This bridge carries a glue robot's cross axis between two uprights, 360 mm apart and 105 mm deep. The datum is mid-length, on the motor's axis and flange plane; x points left, y forward, z up.
- NEMA 23 motor at x 149, behind the flange plane: 56.4 mm square, 56 mm long, 38.1 mm pilot, fitted from the rear.
- One 15 mm rail, 310 mm long, at z 36, seated at y 12, with M3 screws every 40 mm.
- Belt idler at x −157.6, z 2.4, adjustable by 3 mm.
- At each end, M6 screws at z 49 and −35.5, y −6 and −56.5; 4 mm pins at (y 8, z 36) and (y −34, z −37).
- A cable chain starts on top, at the left: M3 screws at x 164, y 3.5 and −27.5; its cables drop into the beam at x 156, y −19.5.
- End stops on M5 screws at x ±163, z 31.5, seated at y 12.
- A home sensor in front of the web, on M3 screws at x 133.5 and 152.5, z −22.5.
- A sheet cover behind the motor, on M3 screws at x 90, 122 and 156, z ±35.5.

Room ends at z 58 and −42, and at y 38 and −67, flush with the uprights. The moving load is 106 N, of which 49 N hang at y 194. Build 300 a year.

Motor, rail and cables all want one long straight part, so an extrusion in 6063-T6 fits. Screw bosses and the rail's pad run the full length and cost only a little metal.

An 8 mm web carries motor and rail. Alone it has I = 8 × 100³ / 12 = 667,000 mm⁴ and sags 0.002 mm under 106 N at mid-span. The forward load twists the beam, so walls of 4 to 5 mm close a box behind the web. Its chamber is 62 mm deep and takes the 56 mm motor.

Extruded faces are not straight enough for a rail. The pad is milled from 13.5 down to 12 mm, and the strip left standing is the shoulder that aligns the rail.

A rear window, 58.4 mm high, lets the motor in. It opens the box at the left end, a loss of stiffness I accept for service. The idler's slots and the pin holes follow on the mill, the end threads in a jig, then anodising.

The model, in build123d:

```python
"""Beam. The origin is the brief's datum, but x (u) points left, y (v) down and z (w) forward: the brief's y is z here, and its z is -y."""

import math
from collections import namedtuple
from build123d import *

PITCH = {3: 0.5, 4: 0.7, 5: 0.8, 6: 1.0, 16: 1.5}
CLEARANCE = {3: 3.4, 4: 4.5, 5: 5.5, 6: 6.6}
EDGE_BREAK = 0.3  # on cut edges that a hand or a cable meets
DOWEL_L = 12
DOWEL_OUT = 4
DOWEL_PRESS = 3.98
DOWEL_LEAD_IN = 0.3
BASE_W = 360
WEB, SEAT, SHOULDER, RAIL_V, PAD = 8, 12, 1.5, -36, (-10, 9)
RAIL_W = 15
RAIL_PITCH = 40
RAIL_OVERRUN = 5
GUIDE_H = 16
BLOCK_L = 42
BLOCK_U = 24
CARRIAGE_L = 2 * BLOCK_U + BLOCK_L
CARRIAGE_W = SEAT + GUIDE_H
MOTOR_PITCH = 47.14
PILOT_BORE, LEAD_HOLE_U, SENSOR_HOLE = 38.2, -49, 6.5
BELT_LAND = 0.127
TOOTH_H = 0.37
IDLER_D = 21
SLEEVE_D = 10
TENSIONER_SCREWS = (19, 29)
TAKE_UP = 3
BUFFER_T = 7
END_STOP_L = 12
END_STOP_W = 24
SENSOR_U = 38
SENSOR_PITCH = 19
WINDOW_U, WINDOW_V, WINDOW_R = -62, 29.2, 5  # leaves 31 in front of the motor's socket, for plug and fingers
HATCH = (-64.5, 31, -40, 40)
HATCH_SCREWS = [(u, v) for v in (-35.5, 35.5) for u in (7, -27, -59)]
BRIDGE_Y, BRIDGE_D, BRIDGE_TOP = 80, 105, 465
X_FLANGE_Y, X_MOTOR_Z, BEAM_H = 118, 407, 100
BEAM_V = (X_MOTOR_Z - BRIDGE_TOP, X_MOTOR_Z - BRIDGE_TOP + BEAM_H)
BEAM_W = (X_FLANGE_Y - BRIDGE_Y - BRIDGE_D, X_FLANGE_Y - BRIDGE_Y)
BEAM_WALL, BEAM_FLOOR, BEAM_BOSS = 5, 4, 12
BEAM_PORTS = [(v, w) for v in (-49, 35.5) for w in (-6, -56.5)]
BEAM_DOWELS, DOWEL_BOSS = [(-36, 8), (37, -34)], 9
X_POSE = 46
CHAIN_Y = 130
CHAIN_START = -143
CHAIN_FOOT_SCREWS = [(-21, -15.5), (-21, 15.5)]
CHAIN_DROP = (-13, 7.5)
CABLE_HOLE = 14


class Drive(namedtuple("Drive", "name bed mover at travel pose motor slot pulley teeth pitch belt_w sensor_v rails first_hole length")):
    """One belt axis. pose, motor and slot are measured along u from the middle of the travel; length is the carriage's."""

    @property
    def rail_l(self):
        return self.travel + CARRIAGE_L + 2 * RAIL_OVERRUN

    @property
    def rail_holes(self):
        return list(range(self.first_hole, self.rail_l // 2, RAIL_PITCH))

    @property
    def end_stops(self):
        return [(end * ((self.travel + self.length + END_STOP_L) / 2 + BUFFER_T), RAIL_V + (END_STOP_W - RAIL_W) / 2) for end in (-1, 1)]

    @property
    def sensor(self):
        return self.travel / 2 + SENSOR_U, self.sensor_v

    @property
    def pulley_r(self):
        return self.teeth * self.pitch / math.tau

    @property
    def idler_r(self):
        return IDLER_D / 2 + (BELT_LAND + TOOTH_H) * self.pitch

    @property
    def idler_v(self):
        return self.pulley_r - self.idler_r

    @property
    def skew(self):
        return 2 * math.atan(-self.idler_v / (self.motor - self.slot))

    @property
    def wrap(self):
        return self.idler_r * (math.pi + self.skew) + self.pulley_r * (math.pi - self.skew)

    @property
    def belt_teeth(self):
        return round((2 * (self.motor - self.slot) + self.wrap) / self.pitch)

    @property
    def span(self):
        return (self.belt_teeth * self.pitch - self.wrap) / 2

    @property
    def carriage(self):
        return self.at * Pos(self.pose, 0)


def frame(origin, x_dir, z_dir):
    return Location(Plane(origin, x_dir=x_dir, z_dir=z_dir))


LEFT = (-1, 0, 0)
FORE = (0, -1, 0)
X_DRIVE = Drive("X", "frame", "x carriage", frame((0, X_FLANGE_Y, X_MOTOR_Z), LEFT, FORE),
                travel=210, pose=-X_POSE, motor=149, slot=-157, pulley="Pulley 3 mm", teeth=20, pitch=3, belt_w=15,
                sensor_v=22.5, rails=(RAIL_V,), first_hole=-140, length=CARRIAGE_L)
CUT = Mode.SUBTRACT
HANGING = (Align.CENTER, Align.CENTER, Align.MAX)
Holes = namedtuple("Holes", "at d depth through tap thread head sink cone ream", defaults=(0, 0, 0, 0, 0, False))


def on(side, level, spots):
    """Places on the face that looks toward side; the z of each points out of the metal."""
    k = "XYZ".index(side[1])
    normal = [(1 if side[0] == "+" else -1) * (i == k) for i in range(3)]
    return [Location(Plane((*spot[:k], level, *spot[k:]), z_dir=normal)) for spot in spots]


def grid(pitch, count=(2, 2), centre=(0, 0)):
    return [(centre[0] + (i - (count[0] - 1) / 2) * pitch[0], centre[1] + (j - (count[1] - 1) / 2) * pitch[1]) for i in range(count[0]) for j in range(count[1])]


def shifted(spots, by):
    return [(x + by[0], y + by[1]) for x, y in spots]


def plain(at, d, thickness):
    return Holes(at, d, thickness, True)


def deburred(at, d, thickness):
    return Holes(at, d, thickness, True, cone=d + 2 * EDGE_BREAK)


def dowel_seats(at, d=DOWEL_PRESS, depth=DOWEL_L - DOWEL_OUT + 2):
    return Holes(at, d, depth, False, cone=d + 2 * DOWEL_LEAD_IN, ream=True)


def tapped(at, m, thread, through=0):
    """Blind holes are drilled three pitches past the thread."""
    return Holes(at, m - PITCH[m], through or thread + 3 * PITCH[m], bool(through), tap=m, thread=thread)


def drill(table):
    for holes in table.values():
        with Locations(*holes.at):
            Cylinder(holes.d / 2, holes.depth, align=HANGING, mode=CUT)
            if holes.tap:
                Cylinder(holes.tap / 2, holes.thread, align=HANGING, mode=CUT)
            if holes.head:
                Cylinder(holes.head / 2, holes.sink, align=HANGING, mode=CUT)
            if holes.cone:
                Cone(0, holes.cone / 2, holes.cone / 2, align=HANGING, mode=CUT)
            if not holes.through:
                with Locations((0, 0, -holes.depth)):
                    Cone(0, holes.d / 2, 0.3 * holes.d, align=HANGING, mode=CUT)


def area(x0, x1, y0, y1, r=0, mode=Mode.ADD):
    with Locations(((x0 + x1) / 2, (y0 + y1) / 2)):
        if r:
            RectangleRounded(abs(x1 - x0), abs(y1 - y0), r, mode=mode)
        else:
            Rectangle(abs(x1 - x0), abs(y1 - y0), mode=mode)


def block(length, width, z0, z1, at=(0, 0), mode=Mode.ADD):
    with Locations((*at, (z0 + z1) / 2)):
        Box(length, width, z1 - z0, mode=mode)


def pads(drive):
    """Each rail's pad across v, and the part of it that is milled down to the seat."""
    return [((v + PAD[0], v + PAD[1]), (v - RAIL_W / 2 if v == RAIL_V else v + PAD[0], v + PAD[1])) for v in drive.rails]


def take_up_slots(drive):
    """From u, to u and width of the slots for the idler's sleeve and its locking screws."""
    return [(drive.slot - TAKE_UP, drive.slot + TAKE_UP, SLEEVE_D + 0.2),
            (drive.slot + TENSIONER_SCREWS[0] - TAKE_UP, drive.slot + TENSIONER_SCREWS[1] + TAKE_UP, CLEARANCE[4])]


def bed_holes(drive):
    return {
        "rail": tapped(on("+Z", SEAT, [(u, v) for v in drive.rails for u in drive.rail_holes]), 3, 8, SEAT),
        "end stops": tapped(on("+Z", SEAT, drive.end_stops), 5, 9, SEAT),
        "motor": tapped(on("+Z", WEB, grid((MOTOR_PITCH, MOTOR_PITCH), centre=(drive.motor, 0))), 4, WEB, WEB),
        "sensor": tapped(on("+Z", WEB, grid((SENSOR_PITCH, 0), (2, 1), drive.sensor)), 3, WEB, WEB),
        "sensor lead": plain(on("+Z", WEB, [(drive.motor + LEAD_HOLE_U, drive.sensor_v)]), SENSOR_HOLE, WEB),
    }


def mill_bed(drive, ends):
    for _, (v0, v1) in pads(drive):
        block(ends[1] - ends[0], v1 - v0, SEAT, SEAT + SHOULDER, (sum(ends) / 2, (v0 + v1) / 2), CUT)
    with BuildSketch() as openings:
        with Locations((drive.motor, 0)):
            Circle(PILOT_BORE / 2)
        for u0, u1, width in take_up_slots(drive):
            with Locations(((u0 + u1) / 2, drive.idler_v)):
                SlotCenterToCenter(u1 - u0, width)
    extrude(openings.sketch, amount=WEB, mode=CUT)


def mill_window(drive, back, wall):
    with BuildSketch(Plane.XY.offset(back)) as window:
        area(drive.motor + WINDOW_U, drive.motor + 2 * HATCH[1], -WINDOW_V, WINDOW_V, WINDOW_R)
    extrude(window.sketch, amount=wall, mode=CUT)


def beam_section():
    top, bottom = BEAM_V[0] + BEAM_WALL, BEAM_V[1] - BEAM_FLOOR
    with BuildSketch(Plane.YZ) as section:
        area(*BEAM_V, BEAM_W[0], WEB)
        area(top, bottom, BEAM_W[0] + BEAM_WALL, 0, mode=CUT)  # motor and cable chamber
        area(BEAM_V[0], BEAM_V[0] + BEAM_FLOOR, WEB, BEAM_W[1])
        area(bottom, BEAM_V[1], WEB, CARRIAGE_W - 2)
        with Locations(BEAM_PORTS):
            Rectangle(BEAM_BOSS, BEAM_BOSS)
        with Locations(BEAM_DOWELS[1]):
            Rectangle(DOWEL_BOSS, DOWEL_BOSS)
        fillet(section.vertices(), 0.8)
        area(*pads(X_DRIVE)[0][0], WEB, SEAT + SHOULDER)
    return section.sketch


def beam_holes():
    def on_top(spots):
        return on("-Y", BEAM_V[0], [(-CHAIN_START - x, X_FLANGE_Y - CHAIN_Y - y) for x, y in spots])

    return bed_holes(X_DRIVE) | {
        "hatch": tapped(on("-Z", BEAM_W[0], shifted(HATCH_SCREWS, (X_DRIVE.motor, 0))), 3, 7.5),
        "chain foot": tapped(on_top(CHAIN_FOOT_SCREWS), 3, 6.5),
        "cable way": deburred(on_top([CHAIN_DROP]), CABLE_HOLE, BEAM_WALL),
        "right end": tapped(on("-X", -BASE_W / 2, BEAM_PORTS), 6, 14),
        "left end": tapped(on("+X", BASE_W / 2, BEAM_PORTS), 6, 14),
        "dowels": dowel_seats(on("-X", -BASE_W / 2, BEAM_DOWELS) + on("+X", BASE_W / 2, BEAM_DOWELS)),
    }


with BuildPart() as beam:
    extrude(beam_section(), amount=BASE_W / 2, both=True)
    mill_bed(X_DRIVE, (-BASE_W / 2, BASE_W / 2))
    mill_window(X_DRIVE, BEAM_W[0], BEAM_WALL + 1)
    drill(beam_holes())

result = beam.part
```
